A sprung pin sets the height of an exercise bike's saddle or handlebar post. This screw surrounds the pin and presses the post tight. Datum: the post's front face; lengths run outward.

1. It turns in a boss threaded M16 x 1.5 from 4.8 to 21.8 mm.
2. The pin reaches 10 mm into a hole in the post. It is 10 mm thick out to 11.8 mm, 7.6 mm out to 26.8 mm, then 6.5 mm out to 41.8 mm. Pulled, it must stop after 11 mm.
3. A spring, 9.6 mm across and 26 mm long as fitted, pushes the pin inward from its 10 mm shoulder.
4. The handle is fixed to the pin's end at 41.8 mm. Its 24.4 mm hexagon socket covers the last 6 mm; inward of that, its bore is round and 28 mm wide.
5. The pin takes up to 1,065 N along the post.
6. Two per bike, 80,000 a year.

A headed screw with a rolled thread suits 80,000 a year, so I use cold-heading steel C10C, bored afterwards and zinc plated.

The shank is M16 and starts at the post's face, which it presses when tightened. Its 10.2 mm bore guides the pin and houses the spring. The bore ends at 37.8 mm in a floor 4 mm thick, with a 6.8 mm hole for the pin's stem. This floor backs the spring, and it stops the pin's 7.6 mm step after exactly 11 mm.

The head is a 24 mm hexagon, 10 mm long, and ends flush with the pin. Only its last 6 mm sit in the handle's socket. If the pin rests on the post's wall instead of in a hole, the handle stands farther out than that, slips off the hexagon and can't tighten the screw.

Full corners would measure 27.7 mm and nearly touch the handle's round bore, so they are trimmed to 26.5 mm.

CAD program (CadQuery, mm):

```python
"""Lock barrel. z runs outward from the post's axis; the datum, the post's front face, is at z = PIN_SEAT (30.16 mm)."""

import cadquery as cq

INCH = 25.4
POST = (2.375 * INCH, 1.25 * INCH, None)
LOCK_M = 16
PIN_TIP = 10
PIN_SEAT = POST[0] / 2
PIN_STEM = 6.5
BARREL_NECK = 62
BARREL_FLOOR = 68
BARREL_END = 72
BARREL_HEAD = 26.5
BARREL_FLATS = 24


def rod(d, z0, z1):
    """A round boss or hole, d across, from z0 to z1."""
    return cq.Workplane("XY", origin=(0, 0, z0)).circle(d / 2).extrude(z1 - z0)


hexagon = (
    cq.Workplane("XY", origin=(0, 0, BARREL_NECK))
    .polygon(6, 2 * BARREL_FLATS / 3 ** 0.5)
    .extrude(BARREL_END - BARREL_NECK)
)

result = (
    rod(BARREL_HEAD, BARREL_NECK, BARREL_END)
    .intersect(hexagon)
    .union(rod(LOCK_M, PIN_SEAT, BARREL_NECK))
    .cut(rod(PIN_TIP + 0.2, PIN_SEAT, BARREL_FLOOR))
    .cut(rod(PIN_STEM + 0.3, BARREL_FLOOR, BARREL_END))
)
```
